A glider's tail is an inverted V of two foam panels, each 13 mm thick and sloping down at 33.5° from a central ridge. They need a stiffener that also joins them at the ridge.

Datum: the ridge point on the panels' mid-plane, with distances measured down the slope. Each foam panel ends at 280.6 mm, where a plastic boom socket begins. The socket can be grooved to take the stiffener, but its boom bore starts at 288 mm. Fore and aft, a servo bay ends 58 mm behind the leading edge and the rudder gap begins at 102 mm. The panels have their full 13 mm only from 35 to 70 mm behind the leading edge, and thin from there to the gap.

Each panel carries up to 20 N of air load, square to its face and spread along it. The stiffener is let in from the panels' inner (lower) faces, and the outer faces should stay unbroken. One a year.

The ridge is where two separate spars would need a joint, so I make one inverted V that runs through both panels. Laser-cut from 3 mm plywood, it comes out in one piece with the 33.5° slopes built in, and it sets the tail's angle during gluing.

Each arm is 8 mm deep and stands 65 mm behind the leading edge, clear of the servo bay and where the panel is still 13 mm thick. It starts flush with the panel's inner face and leaves 5 mm of foam above it, so the outer face stays whole.

Taken as a beam held at ridge and socket, a panel sees 20 N x 299 mm / 8 = 750 N mm. The arm's section modulus is 3 x 8² / 6 = 32 mm³, so the stress is 23 MPa even if the foam takes nothing.

The arms end at 285.6 mm. That puts 5 mm into each socket as a tenon and stays over 2 mm short of the boom's bore.

The part in CadQuery (millimetres):

```python
"""Tail spar."""

from math import cos, radians, sin
import cadquery as cq

PLY = 3
BOOM_X = 249
TAIL_SLOPE = 33.5
TAIL_T = 13
TAIL_SPAN = BOOM_X / cos(radians(TAIL_SLOPE))
STUB_X = TAIL_SPAN - 18
GROOVE_DEEP = 8
TENON = 5


def on_slope(x, y):
    """A point of the right panel, x down the slope and y square to it."""
    c, s = cos(radians(TAIL_SLOPE)), sin(radians(TAIL_SLOPE))
    return (x * c + y * s, y * c - x * s)


# One inverted V for both panels, its origin on the ridge
inner, outer = -TAIL_T / 2, GROOVE_DEEP - TAIL_T / 2
result = (
    cq.Workplane("XY")
    .polyline(
        [
            (0, inner / cos(radians(TAIL_SLOPE))),
            on_slope(STUB_X + TENON, inner),
            on_slope(STUB_X + TENON, outer),
            (0, outer / cos(radians(TAIL_SLOPE))),
        ]
    )
    .close()
    .extrude(PLY / 2, both=True)
    .mirror("YZ", union=True)
)
```
